A small quadcopter films through its nose and often flies nose first into walls. This window closes the opening in front of the camera. Datum: the lens axis at the nose's outer face; depth is measured inward, in mm.

- Opening: 6.2 diameter, in a wall about 1.1 thick. Two shells meet on the lens axis, each with half of the opening.
- Camera: front face 6 x 6, at depth 2.3. A barrel 3.8 in diameter stands 1.0 forward of that face. A rib of the lower shell backs the camera.
- The window must not touch the lens, must keep dust out, and must not come out when pulled or pushed from outside.
- It should need no glue near the optics.
- 200,000 a year.

Clear polycarbonate takes the knocks that would crack a more brittle clear plastic, and it moulds to a clean flat pane.

The body is 6.0 mm across, for 0.1 mm of play all round. A flange of 8 mm, 1.0 thick, sits behind the wall. The shells close round the body and trap the flange, so the window can't be pulled out and needs no glue. The camera's face behind it keeps it from being pushed in.

From the back, a blind pocket of 4.0 mm takes the barrel and centres it. It is 1.2 mm deep in a piece 2.3 mm deep, which leaves a pane of 1.1 mm and 0.2 mm of air before the barrel. The pocket's mouth is flared, so the barrel finds it by hand. The front rim has a 0.2 mm chamfer.

The pane is flat on both sides, so it doesn't bend the picture.

The part in FreeCAD (millimetres):

```python
"""Lens window. About its axis z, the outer face at z = 0 and the flange above. The camera's barrel sits in a blind pocket behind a flat pane."""

import FreeCAD as App
import Part
from FreeCAD import Vector

WALL = 1.0
NOSE_X = -40.3
LENS_D, LENS_FLANGE_D, BARREL_D, LENS_PLAY = 6, 8, 3.8, 0.1
LENS_BACK = NOSE_X + 2.3
PANE_T, LENS_LEAD = 1.1, (0.2, 0.35)  # the window's pane, and the lead-in of its pocket: (width, depth)

depth, pocket = LENS_BACK - NOSE_X, BARREL_D / 2 + LENS_PLAY
window = Part.makeCylinder(LENS_D / 2, depth)
window = window.makeChamfer(0.2, [e for e in window.Edges if e.CenterOfMass.z < 0.01])
flange = Part.makeCylinder(LENS_FLANGE_D / 2, WALL, Vector(0, 0, depth - WALL))
window = window.fuse(flange).removeSplitter()
window = window.cut(Part.makeCylinder(pocket, depth - PANE_T, Vector(0, 0, PANE_T)))
window = window.cut(Part.makeCone(pocket, pocket + LENS_LEAD[0], LENS_LEAD[1], Vector(0, 0, depth - LENS_LEAD[1])))

result = window.removeSplitter()
Part.show(result)
```
